This yoke carries the tool's roll reducer on a robot wrist and swings ±125° about the bend axis. From the wrist centre, with x along the bend axis: the bend reducer's face is at x = -67, with a 140 mm spigot and 20 M8 on a 161 mm circle. Opposite sit a 75 x 90 x 8 seal from x = 47.5 and an 80 x 100 x 10 bearing from x = 56, which centres the yoke. Gears 128 and 52 mm across run at x = 70 to 84.5, the smaller 86 mm ahead, on a shaft in a 45 mm sleeve; a 43 mm mitre gear is on its inner end. The roll reducer's face is 121 mm ahead, with a 120 mm spigot, eight M8 at (±63, ±47) and (±47, ±63), and a 6 mm dowel at (-55, 55). The wrist body between is 84 mm wide and reaches 52 mm from the axis; its round neck runs straight back, and is 76 mm across up to 56 mm behind the axis and 86 to 88 mm from 78 to 128 mm behind it. Peaks are 950 N m in bend and 500 in roll, with grease inside and weld spatter outside; 1,500 a year.

Two cheeks, a gear chamber and a bridge have to be one stiff, oil-tight piece. Ductile iron, sand cast in a core pack, gives the closed hollows and stands knocks; machined faces carry 3 mm of stock.

The cheeks' inner faces are 90 mm apart, which leaves 3 mm on each side of the wrist body at the axis, and 1.8 mm on each side of its neck. The bridge is rounded at 30 mm radius about the second shaft, so it comes no nearer than 56 mm to the bend axis and clears the body's 52 mm reach by 4 mm. Its core of 24 mm radius leaves a 6 mm wall and room for the mitre gear.

At ±125° the bridge's sloping flanks come nearest to the neck, 80 mm ahead of the axis and 39 mm above or below it. A flat flank would pass at 0.8 mm, and two sand castings can stray by more. So each flank has a round dish there, 50 mm across, 2 mm deep in the middle and running out to nothing at the edge, which leaves 2.8 mm. The iron over the core is still 14 mm thick in the middle of the dish, but only 6 mm where the flank meets the rounding: a hollow of even depth would leave 4 mm there, the dish leaves 5.8 mm. The rounding itself passes the neck at 2.4 mm.

The gear chamber is 133 and 57 mm across, 2.5 mm clear of the teeth. Its rim reaches 78 mm radius, so M5 cover threads at 72 mm have at least 3 mm of iron on each side.

The bearing centres the yoke, so the bend reducer's seat has 0.2 mm of play; a close fit there would fight the bearing.

CAD program (FreeCAD, mm):

```python
"""Swing housing."""

import math
import FreeCAD as App
import Part
from FreeCAD import Vector

X, Y, Z = Vector(1, 0, 0), Vector(0, 1, 0), Vector(0, 0, 1)
ORIGIN = Vector(0, 0, 0)


def plane(at, x_dir, z_dir):
    return App.Placement(at, App.Rotation(x_dir, z_dir.cross(x_dir), z_dir, "ZXY"))


def level(z, at=ORIGIN):
    """A face that looks up."""
    return plane(at + Z * z, X, Z)


def side(x, at=ORIGIN):
    """A face that looks to +x; its own x and y are y and z."""
    return plane(at + X * x, Y, X)


def motor_side(x, at=ORIGIN):
    """A face that looks to -x."""
    return plane(at + X * x, Y, X * -1)


def front(ahead, at=ORIGIN):
    """A face that looks forward; its own x and y are x and z."""
    return plane(at - Y * ahead, X, Y * -1)


def polar(r, angle):
    return r * math.cos(math.radians(angle)), r * math.sin(math.radians(angle))


def circle_of(r, count, first=0):
    return [polar(r, first + 360 * k / count) for k in range(count)]


def corners(x, y):
    return [(x, y), (-x, y), (-x, -y), (x, -y)]


def cut_square(half, flat, r=0):
    """A square with cut corners; flat is half of what is left of a side."""
    return [(x, y, r) for x, y in sorted(corners(half, flat) + corners(flat, half), key=lambda p: math.atan2(p[1], p[0]))]


def oblong(x0, x1, y0, y1):
    return [(x0, y0), (x1, y0), (x1, y1), (x0, y1)]


STOCK = 3  # on the machined faces of castings
SLIP = 0.04
LEAD_IN = 0.5
EDGE_BREAK = 0.5  # of cut edges that a hand meets
PITCH = {5: 0.8, 8: 1.25}
TAP_DRILL = {5: 4.2, 8: 6.8}
WRIST_PIN = (6, 12)
SLOT_PLAY = 2  # a pilot or a first dowel centres each joint; the dowel that clocks it lies in a radial slot
J5_CASE_SCREWS = (circle_of(80.5, 20, 9), 8, 16, 30)  # spots, size, grip, length
J6_SQUARE = (73, 52)
J6_CASE_SCREWS = (corners(63, 47) + corners(47, 63), 8, 20, 30)
J6_CASE_PIN = (-55, 55)
SHIM_T = 0.5
LAY = Y * -86  # the second cross shaft, from the wrist centre
SLEEVE_D = 45
TRUNNION_BEARING_D = 100
TRUNNION_SEAL = (75, 90, 8)
TRUNNION_SEAL_X = 47.5
SWING_FACE, SWING_GAP, RIM_X, CHEEK_X, CHEEK_FLOOR = 121, 45, -67, 86, 66
RIM_PLAY = 0.2  # round the J5 case, as the trunnion centres the swing housing
SWING_RIM = [(0, RIM_X - STOCK), (91, RIM_X - STOCK), (91, -57, 4), (87, -SWING_GAP, 2), (0, -SWING_GAP)]
SWING_CHEEK = [(40, -58, 78, 6), (70, -57, 68, 6), (92, -60, 66, 9), (112, -72, 72, 19)]  # ahead, outer x, half height, cut corner
BRIDGE_R, BRIDGE_FOOT = 30, 111
DISH_D, DISH_DEEP, DISH_ALONG = 50, 2, 26  # clears the wrist body's neck at both ends of J5's range; along: from the bridge's rounding to the dish's middle
CHEEK_R, CHEEK_ROOMS, SEAL_SHOULDER = 78, (133, 57), 82
CHEEK_SCREWS = [*(polar(72, a) for a in (0, 60, 120, 240, 300)), (-97, 37), (-97, -37)]
PORTS = [(level(47, Y * -103), 20, 27, 18, 8),  # the mouth, the depth to the bath, that of the spot face, its diameter, the thread
         (level(CHEEK_R - 1, X * (CHEEK_FLOOR + CHEEK_X) / 2), 11, 4, 14, 8)]
ZERO_MARK = (3, 2)
ZERO_MARKS = [plane(Vector(RIM_X + 5, 91, 0), X, Y), level(J6_SQUARE[0], Y * (4 - SWING_FACE))]


def outline(points):
    """A closed face through (x, y) or (x, y, corner radius)."""
    spots = [Vector(p[0], p[1], 0) for p in points]
    ends = []
    for k, (x, y, *r) in enumerate(points):
        p = spots[k]
        if r and r[0]:
            before = (spots[k - 1] - p).normalize()
            after = (spots[(k + 1) % len(spots)] - p).normalize()
            half = before.getAngle(after) / 2
            middle = (before + after).normalize()
            reach = r[0] / math.tan(half)
            ends.append((p + before * reach, p + middle * (r[0] / math.sin(half) - r[0]), p + after * reach))
        else:
            ends.append((p, None, p))
    edges = []
    for k, (start, middle, end) in enumerate(ends):
        edges.append(Part.LineSegment(ends[k - 1][2], start).toShape())
        if middle:
            edges.append(Part.Arc(start, middle, end).toShape())
    return Part.Face(Part.Wire(edges))


def rod(at, d, z0, z1):
    return Part.makeCylinder(d / 2, z1 - z0, Vector(0, 0, z0)).transformed(at.toMatrix())


def turned(profile, at):
    """A profile (r, z) revolved about the plane's normal."""
    upright = App.Placement(ORIGIN, App.Rotation(X, 90))
    face = outline(profile).transformed(upright.toMatrix())
    return face.revolve(ORIGIN, Z, 360).transformed(at.toMatrix())


def hole_shape(at, *stages):
    """A stepped hole: (diameter, from z, to z) for each stage, z rising."""
    return turned([(0, stages[0][1]), *((d / 2, z) for d, *ends in stages for z in ends), (0, stages[-1][2])], at)


def tapped(at, spots, size, grip, length):
    tap_depth = math.ceil(length - grip + 1.5 * PITCH[size])
    drill_depth = tap_depth + math.ceil(1.6 * PITCH[size])
    return [hole_shape(at * App.Placement(Vector(x, y, 0), App.Rotation()),
                       (TAP_DRILL[size], -drill_depth, -tap_depth), (size, -tap_depth, 0)) for x, y in spots]


def slotted(at, spot, d, length):
    """A pin's slot, which runs away from the pilot."""
    x, y = spot
    r, half = (d + SLIP) / 2, SLOT_PLAY / 2
    a, b, c, e = Vector(-half, -r, 0), Vector(half, -r, 0), Vector(half, r, 0), Vector(-half, r, 0)
    wire = Part.Wire([Part.LineSegment(a, b).toShape(), Part.Arc(b, Vector(half + r, 0, 0), c).toShape(),
                      Part.LineSegment(c, e).toShape(), Part.Arc(e, Vector(-half - r, 0, 0), a).toShape()])
    slot = Part.Face(wire).extrude(Z * -(length / 2 + 1))
    mouth = at * App.Placement(Vector(x, y, 0), App.Rotation(Z, math.degrees(math.atan2(y, x))))
    return slot.transformed(mouth.toMatrix())


def seat(at, d, h):
    """A bore from its floor up."""
    r = d / 2
    return turned([(0, 0), (r, 0), (r, h - LEAD_IN), (r + LEAD_IN, h), (0, h)], at)


def land(at, outer, inner):
    """A faced ring, by diameters."""
    return turned(oblong(inner / 2, outer / 2, 0, STOCK + 1), at)


def rims(piece, at, normal):
    """The outlines of those faces that lie in the plane and look its way."""
    return [face.OuterWire for face in piece.Faces
            if isinstance(face.Surface, Part.Plane)
            and abs((face.CenterOfMass - at).dot(normal)) < 0.001 and face.normalAt(0, 0).dot(normal) > 0.9999]


def broken(piece, *planes):
    """Breaks the edge round each of these machined faces."""
    found = [edge for at, normal in planes for rim in rims(piece, at, normal) for edge in rim.Edges]
    return piece.makeChamfer(EDGE_BREAK, [e for e in piece.Edges if any(e.isSame(f) for f in found)])


def flank_angle(centre, r, end, half):
    """The direction in which a pear's upper flank looks."""
    return math.degrees(math.atan2(half, end - centre) - math.acos(r / math.hypot(half, end - centre)))


def pear(centre, r, end, half, at):
    """A circle at (centre, 0) with tangents to a straight end, which lies toward -x."""
    x, y = polar(r, flank_angle(centre, r, end, half))
    low, high = Vector(centre + x, -y, 0), Vector(centre + x, y, 0)
    arc = Part.Arc(low, Vector(centre + r, 0, 0), high).toShape()
    lines = Part.makePolygon([high, Vector(end, half, 0), Vector(end, -half, 0), low])
    return Part.Face(Part.Wire([arc, *lines.Edges])).transformed(at.toMatrix())


def swing_skin():
    half, flat = J6_SQUARE
    swing = outline(cut_square(half, flat, 8)).transformed(front(BRIDGE_FOOT).toMatrix())
    swing = swing.extrude(Y * -(SWING_FACE + STOCK - BRIDGE_FOOT))
    swing = swing.fuse(pear(LAY.y, BRIDGE_R, -BRIDGE_FOOT, half, side(-flat + 4)).extrude(X * (2 * flat - 8)))
    ball = (DISH_D ** 2 / 4 + DISH_DEEP ** 2) / (2 * DISH_DEEP)  # radius of the dishes
    angle = flank_angle(LAY.y, BRIDGE_R, -BRIDGE_FOOT, half)
    for way in (-1, 1):  # cut before the cheeks are there, as the balls would reach them
        out = Vector(0, *polar(1, way * angle))
        along = Vector(0, -out.z, out.y) * way
        swing = swing.cut(Part.makeSphere(ball, LAY + out * (BRIDGE_R + ball - DISH_DEEP) + along * DISH_ALONG))
    for way in (-1, 1):
        sections = []
        for ahead, out, h, c in SWING_CHEEK:
            points = [Vector(way * x, -ahead, z) for x, z in
                      ((SWING_GAP, -h), (-out - c, -h), (-out, c - h), (-out, h - c), (-out - c, h), (SWING_GAP, h))]
            sections.append(Part.makePolygon(points + points[:1]))
        swing = swing.fuse(Part.makeLoft(sections, True, False, False, 8))
    swing = swing.fuse(turned(SWING_RIM, side(0)))
    swing = swing.fuse(pear(0, CHEEK_R, -SWING_FACE - STOCK, flat - 2, side(SWING_GAP)).extrude(X * (CHEEK_X + STOCK - SWING_GAP)))
    return swing.removeSplitter()


def swing_room():
    return rod(side(0), 134, -80, -SWING_GAP).multiFuse([
        rod(side(0), SEAL_SHOULDER, SWING_GAP - 1, CHEEK_FLOOR),
        rod(side(0), CHEEK_ROOMS[0], CHEEK_FLOOR, CHEEK_X + 10),
        rod(side(0, LAY), CHEEK_ROOMS[1], CHEEK_FLOOR + 2, CHEEK_X + 10),
        turned([(0, -26), (24, -26, 8), (24, 29), (20, 29), (20, CHEEK_X), (0, CHEEK_X)], side(0, LAY)),
        turned([(0, 92), (22, 92), (30, 104), (44, 114), (44, 134), (0, 134)], front(0))]).removeSplitter()


def swing_cuts():
    seal_top = TRUNNION_SEAL_X + TRUNNION_SEAL[2]
    return [
        # cover face
        Part.makeBox(2 * STOCK, 206, 160, Vector(CHEEK_X, -126, -80)),
        # bearing seat
        seat(side(seal_top), TRUNNION_BEARING_D + SLIP, CHEEK_FLOOR - seal_top),
        # seal seat
        seat(side(TRUNNION_SEAL_X), *TRUNNION_SEAL[1:]),
        # sleeve seat
        seat(side(28, LAY), SLEEVE_D, CHEEK_FLOOR - SHIM_T - 28),
        # sleeve face
        land(side(CHEEK_FLOOR - SHIM_T, LAY), 56, 40),
        # J5 case face
        land(motor_side(RIM_X), 186, 130),
        # J5 case seat
        seat(motor_side(1 - SWING_GAP), 140 + RIM_PLAY, 1 - SWING_GAP - RIM_X),
        # J6 case face
        Part.makeBox(CHEEK_X + 6 + 76, 2 * STOCK, 152, Vector(-76, -SWING_FACE - 2 * STOCK, -76)),
        # J6 case seat
        seat(front(SWING_FACE - 5.5), 120, 5.5)]


def make_swing_housing():
    swing = swing_skin().cut(swing_room())
    for cut in swing_cuts():
        swing = swing.cut(cut)
    swing = broken(swing, (X * CHEEK_X, X), (X * RIM_X, X * -1), (Y * -SWING_FACE, Y * -1))
    holes = [*tapped(side(CHEEK_X), CHEEK_SCREWS, 5, 4.5, 12),
             *tapped(motor_side(RIM_X), *J5_CASE_SCREWS),
             *tapped(front(SWING_FACE), *J6_CASE_SCREWS),
             slotted(front(SWING_FACE), J6_CASE_PIN, *WRIST_PIN)]
    for at, depth, sunk, face, size in PORTS:
        thread = size + 3
        holes.append(hole_shape(at, (TAP_DRILL[size], -depth - 2, -thread), (size, -thread, 0), (face, 0, sunk)))
    for at in ZERO_MARKS:
        holes.append(rod(at, ZERO_MARK[0], -ZERO_MARK[1], 2))
    for hole in holes:
        swing = swing.cut(hole)
    return swing


result = make_swing_housing()
Part.show(result)
```
